A range sensor looks out through the lower right corner of a cleaning robot's front cover, using infrared light. It needs a dark window that hides it and keeps water out. Trolleys will knock against it.

Datum: floor below the drive axle's middle; x right, y rearward, z up. Seen from the front, the cover's opening has its corners at (x, z) = (95, 201), (206, 203), (231, 244) and (104, 248). Round it runs a ledge 4 mm under the cover's skin, at least 12 mm wide. The skin is round in plan: radius 375 mm about y −165 at z 160, and 430 mm about y −123 at z 270, straight in between. The surface around the ledge lies 1.5 mm under the skin, and the window mustn't stand out from it.

The sensor sits some 30 mm behind, at x 150, z 227, looking square to the skin. 1,500 a year.

The ledge is curved: over the window's length of nearly 160 mm it bows by about 7 mm. A flat pane can't lie on it, so the window is injection-moulded to the curve. PC takes the knocks better than acrylic, and a smoke tint that passes infrared hides the sensor.

The outline follows the opening with 6 mm of overlap all round, which gives the sealing tape a closed band to stick to. The corners have a radius of 10 mm. That leaves at least 6 mm of free ledge outside the pane, so its edge needs no close fit.

The pane is 2 mm thick everywhere, so it fills evenly and doesn't bend the beam like a lens. With 0.1 mm of tape beneath it, the front lies 1.9 mm under the skin. That is 0.4 mm lower than the surface around it, so the pane doesn't stand out. This doesn't shield it from trolleys: the front bulges by about 7 mm along the window, so a bar or corner at this height strikes the pane itself, and the PC must take the knock.

CAD program (CadQuery, mm):

```python
"""Right corner window."""

import math
import cadquery as cq

KNEE = 270
BODY_ROWS = [(160, 277, -540, 375), (KNEE, 308, -553, 430)]  # z, half width, front, front radius
SIDE_R, WIDEST_Y, FRONT_CORNER = 8000, -190, 28
BACK_Y = -300
TAPE = 0.1
CORNER_PANE, CORNER_SINK = [(88, 195), (209, 197), (241, 250), (99, 254)], 4
PANE_T = 2


def plan(row, inset):
    """The front arc, as far as its round corners, closed straight behind."""
    z, half, front, front_r = row
    centre_y = front + front_r

    # direction from the front arc's centre to the centre of the corner round
    u, v = half - SIDE_R, WIDEST_Y - centre_y
    d = math.hypot(u, v)
    p, q = front_r - FRONT_CORNER, SIDE_R - FRONT_CORNER
    angle = math.atan2(v, u) + math.acos((p**2 + d**2 - q**2) / (2 * p * d))

    r = front_r - inset
    x, y = r * math.cos(angle), centre_y + r * math.sin(angle)
    return (
        cq.Workplane("XY", origin=(0, 0, z))
        .moveTo(-x, y)
        .threePointArc((0, front + inset), (x, y))
        .lineTo(x, BACK_Y)
        .lineTo(-x, BACK_Y)
        .close()
        .val()
    )


def hull(inset):
    """The front of the body below the knee."""
    return cq.Workplane(obj=cq.Solid.makeLoft([plan(row, inset) for row in BODY_ROWS], True))


def skin_patch(points, r, depth, thickness):
    """The part of the front within an outline, so deep under the skin."""
    prism = (
        cq.Workplane("XZ", origin=(0, -330, 0))
        .polyline(points)
        .close()
        .extrude(250)
        .edges("|Y")
        .fillet(r)
    )
    return prism.intersect(hull(depth)).cut(hull(depth + thickness))


result = skin_patch(CORNER_PANE, 10, CORNER_SINK - PANE_T - TAPE, PANE_T)
```
